The crank shaft of a hand-turned wooden automaton needs a bearing at its inner end, and there is nothing below to stand one on. Hang it from the plate above.

Datum: the shaft's axis. The shaft ends in a 5 mm beech neck, 3.2 mm long, behind an 8 mm shoulder. That shoulder must stop the shaft from sliding further in. The plate above is 3 mm thick, its underside is 32 mm over the axis, and it has a slot for a tab 12 × 3 mm, square to the shaft. Another 8 mm shaft runs parallel, 20 mm below.

A 10 N push on the crank's grip, with the works jammed, puts about 32 N on the neck, in any direction across it. While parts are pressed onto the shaft, the builder backs it elsewhere, so end thrust is light.

Rooms are dry in winter and damp in summer. Hand assembly, no glue. 5,000 a year.

A flat tongue with one hole is enough, laser-cut from 3 mm plywood. It is 18 mm wide with a round lower end of 9 mm radius about the axis, so it stays 7 mm clear of the shaft below.

The hole is 5.3 mm. The neck can swell by 0.09 mm and still turn, while the 8 mm shoulder cannot enter. With a 3.2 mm neck in a 3 mm plate, the shaft can move in by 0.2 mm before the shoulder stops it.

Sideways load decides the top. 32 N at 32 mm is 1,024 N mm. If the 12 mm tab took all of it, it would see 14 MPa (1,024/72 mm³). The tongue's shoulders, 3 mm on each side, bear against the plate above and take part of it, but only while the tab's grip in its slot holds them up. Tipping about a shoulder's outer edge, 9 mm from the tab's middle, the load pulls on the tab with up to 114 N (1,024/9). Against a downward pull of 32 N there is only the same grip. It has to be tested both ways, with 32 N sideways and 32 N downward at the neck.

Flatwise the tongue is weak, which is acceptable only because the shaft is backed during pressing.

The model, in build123d:

```python
"""Hanger. Carries the crank shaft's neck, and stops its shoulder.

The shaft's axis runs along Z at X = 0, Y = 79; up is +Y.
"""

from build123d import *

PLY = 3
RUN = 0.3  # play of the neck in its hole
THIN_SHAFT = 5
LONG_TAB = 12
TOP_PLATE_Z = 111
MODULE = 2
PINION_TEETH = 10
AXLE_Z = 59
CRANK_Z = AXLE_Z + MODULE * PINION_TEETH
HANGER_R = 9


def patch(left, right, bottom, top, radius=0, mode=Mode.ADD):
    with Locations(((left + right) / 2, (bottom + top) / 2)):
        if radius:
            RectangleRounded(right - left, top - bottom, radius, mode=mode)
        else:
            Rectangle(right - left, top - bottom, mode=mode)


def discs(centres, radius, mode=Mode.ADD):
    with Locations(*centres):
        Circle(radius, mode=mode)


def tabs(xs, ys, width, height):
    with Locations(*[(x, y) for x in xs for y in ys]):
        Rectangle(width, height)


def running_holes(centres, dowel, play=RUN):
    discs(centres, (dowel + play) / 2, Mode.SUBTRACT)


with BuildPart() as hanger:
    with BuildSketch():
        patch(-HANGER_R, HANGER_R, CRANK_Z, TOP_PLATE_Z)
        discs([(0, CRANK_Z)], HANGER_R)
        tabs((0,), (TOP_PLATE_Z + PLY / 2,), LONG_TAB, PLY)
        running_holes([(0, CRANK_Z)], THIN_SHAFT)
    extrude(amount=PLY)

result = hanger.part
```
